Grass leaves this mower through an open rear, and a shoe could enter the same way. One guard per machine must cross the opening at blade height. Distances in mm are from the rotor's axis and from the blades' underside.
- Blade tips run at radius 400; the blades are 4.8 thick.
- The steel side rims end 455 behind the axis, 489 apart inside, and converge rearward at 25° each.
- The rims' lower edges are 10 below the blades' underside. The deck's underside is 80 above it.
- Leave at least 45 in height for the cuttings, and 10 behind the tips.
- A kick of 1,000 N at mid-span must not bend it.
- The deck is welded, then powder coated and baked. Its cut can be set as high as 150.
- Stones and wet grass strike it; 300 a year.

I set a 31.75 mm square tube across the opening, from 5 mm below the blades' underside to 27 mm above it. It covers the blades' full height and leaves a slot of 53 mm over it for the cuttings. Its front face is 18 mm behind the tips. At the rear and below, it stays 5 mm inside the rims' edges, which leaves room for the welds.

With a 3 mm wall, a 1,000 N kick gives 1,000 × 509 / 4 = 127 N m and about 45 MPa, so S235 is enough.

Both ends are sawn at 25° to lie flat on the converging rims, and the length is 509 mm along the middle. The welds shut the tube, so a 3 mm vent in the underside lets hot air out during welding and baking. The bar cannot stop a shoe from passing beneath when the deck is high. At a cut of 150 it leaves 145 mm over the ground, and the blades' tips run only 50 mm in from its rear face. A lower bar would strike the ground at low cuts, so this gap stays and the mower needs a warning at the rear: keep your feet away until the blades stand still. The rear skirt would hide it on the bar, so I have asked the rear door's designer for a self-adhesive sign, 100 x 100 mm, in the middle of the door between the air slots. The bar needs no change for it.

The part in build123d (millimetres):

```python
"""Toe bar. Crosses the discharge and keeps out a shoe that comes from behind at the blades' height. It is a square tube, BUMPER wide, mitred to the rims.

It is drawn about its own middle: z runs along the bar, x to the rear and y up. That middle lies 434.1 behind the rotor's axis (SPINDLE_X) and 10.9 above the blades' underside (CUT_NOW).
"""

import math
from build123d import *

SIDES = (-1, 1)  # left, right
VENT_HOLE = 3
CUT_NOW = 130
SPINDLE_X = 600
DECK_R = 414
RIM_LOW = CUT_NOW - 10
RIM_SWEEP, TAIL_L, BUMPER, BUMPER_WALL = 25, 455, 31.75, 3  # the rims turn in so far, and run straight to the open rear
TAIL_X = SPINDLE_X + TAIL_L
TAIL_HALF = (DECK_R - TAIL_L * math.sin(math.radians(RIM_SWEEP))) / math.cos(math.radians(RIM_SWEEP))
TOE_LAND = 5  # the toe bar stands back so far from the rims' ends and lower edges, for its welds
TOE_AT = (TAIL_X - TOE_LAND - BUMPER / 2, RIM_LOW + TOE_LAND + BUMPER / 2)
TOE_HALF = TAIL_HALF + (TAIL_X - TOE_AT[0]) * math.tan(math.radians(RIM_SWEEP))


def box_tube(w, h, wall, length, vented=False):
    """A tube that the welds close at both ends has a vent in its underside."""
    with BuildPart() as tube:
        with BuildSketch():
            RectangleRounded(w, h, 1.5 * wall)
            RectangleRounded(w - 2 * wall, h - 2 * wall, 0.5 * wall, mode=Mode.SUBTRACT)
        extrude(amount=length / 2, both=True)
        if vented:
            with Locations(Plane.XZ.offset(h / 2)):
                Hole(VENT_HOLE / 2, 2 * wall)
    return tube.part


with BuildPart() as bar:
    add(box_tube(BUMPER, BUMPER, BUMPER_WALL, 2 * (TOE_HALF + BUMPER), vented=True))
    for s in SIDES:
        split(bisect_by=Plane((0, 0, s * TOE_HALF), z_dir=(math.tan(math.radians(RIM_SWEEP)), 0, s)), keep=Keep.BOTTOM)

result = bar.part
```
